A pneumatic gripper's cylinder needs its upper end closed, and opened again whenever the seals are changed. Heights are from the closure's inner face.
- The barrel is 40 mm; from 4.5 mm up it widens to 42 mm, leaving a shoulder. Just below the shoulder a 20 degree lead-in for the seal opens the barrel from 40 mm, at 3.4 mm, to 40.8 mm.
- A DIN 472 retaining ring, 42 x 1.75, sits on the outer face at 6 mm. Its lugs reach in to 16 mm from the axis.
- The host's flat spigot comes down to 8 mm.
- It seals with an O-ring 37.5 x 1.5, which must pass the ring's groove undamaged.
- A piston bumper, 35 mm across, strikes the inner face.
- Pressure is 0.6 MPa, a load of 754 N.
- The workshop must be able to draw it out with hand tools.
- Quantity: 1,200 a year.

Every surface that matters is round, so the cap is turned from 6061 bar and anodised. The body is 39.9 mm across and 6 mm thick. As a simply supported disc it sees about 1.24 x 0.6 x 20²/6² = 8 MPa, perhaps double that at the blind thread in its middle, so it needs no ribs.

A 41.9 mm flange, 1.5 mm thick, rests on the shoulder, and the ring holds it from above. The O-ring seals in the barrel, not in the wider recess. On its 37.7 mm groove it measures about 40.7 mm, so it passes the ring's groove in the 42 mm bore without touching, and in the barrel it is squeezed by about 22%.

A pulling screw needs a hole 5.95 mm deep to its drill point, which would all but pierce a flush cap. A 12 mm hub stands 1.5 mm proud, inside the ring's lugs and 0.5 mm short of the host's spigot, and is tapped M3 for a pulling screw.

CAD program (build123d, mm):

```python
"""Cap."""

from math import radians, tan
from build123d import *

PITCH = {3: 0.5, 4: 0.7, 5: 0.8, 6: 1.0, 8: 1.25}
TAP_DRILL = {3: 2.5, 4: 3.3, 5: 4.2, 6: 5.0, 8: 6.8}
DRILL_POINT = 140
EDGE_BREAK = 0.3
BORE = 40
RECESS_D = 42  # H9, locates the gripper on its host
CAP_T, CAP_FLANGE_T, CAP_PLAY = 6, 1.5, 0.1
CAP_HUB_D, CAP_HUB_H, PULL_THREAD, PULL_THREAD_L = 12, 1.5, 3, 4
CAP_GROOVE_D, CAP_GROOVE_W, CAP_SEAL_AT = 37.7, 2.1, 2.1
BASE = (Align.CENTER, Align.CENTER, Align.MIN)
HANGING = (Align.CENTER, Align.CENTER, Align.MAX)


def point_length(d):
    return d / 2 / tan(radians(DRILL_POINT / 2))


def drill_depth(thread, length):
    """A blind hole is drilled three pitches deeper than its thread."""
    return length + 3 * PITCH[thread]


def bore(at, into, *steps, mouth=0.0, point=False):
    """The room of a stepped hole. Each step is a diameter and the depth at which it ends."""
    first, (last, end) = steps[0][0], steps[-1]
    outline, depth = [(0, 0)] + [(first / 2 + mouth, 0)] * bool(mouth), mouth
    for d, to in steps:
        outline += [(d / 2, depth), (d / 2, to)]
        depth = to
    with BuildPart(mode=Mode.PRIVATE) as room:
        with BuildSketch(Plane.XZ):
            Polygon(*outline, (0, end + point * point_length(last)), align=None)
        revolve(axis=Axis.Z)
    return Plane(at, z_dir=into) * room.part


def tapped(at, into, thread, length):
    """The room of a blind tapped hole."""
    return bore(at, into, (thread, length), (TAP_DRILL[thread], drill_depth(thread, length)), point=True)


with BuildPart() as cap:
    with Locations((0, 0, CAP_T)):
        Cylinder((RECESS_D - CAP_PLAY) / 2, CAP_FLANGE_T, align=HANGING)
    chamfer(cap.edges().filter_by(GeomType.CIRCLE), EDGE_BREAK)
    Cylinder((BORE - CAP_PLAY) / 2, CAP_T, align=BASE)
    chamfer(cap.edges().group_by(Axis.Z)[0], EDGE_BREAK)
    # A screw in the hub draws the cap out when the seals are changed
    Cylinder(CAP_HUB_D / 2, CAP_T + CAP_HUB_H, align=BASE)
    chamfer(cap.edges().group_by(Axis.Z)[-1], EDGE_BREAK)
    add(tapped((0, 0, CAP_T + CAP_HUB_H), (0, 0, -1), PULL_THREAD, PULL_THREAD_L), mode=Mode.SUBTRACT)
    with BuildSketch(Plane.XY.offset(CAP_SEAL_AT)):
        Circle(RECESS_D)
        Circle(CAP_GROOVE_D / 2, mode=Mode.SUBTRACT)
    extrude(amount=CAP_GROOVE_W / 2, both=True, mode=Mode.SUBTRACT)

result = cap.part
```
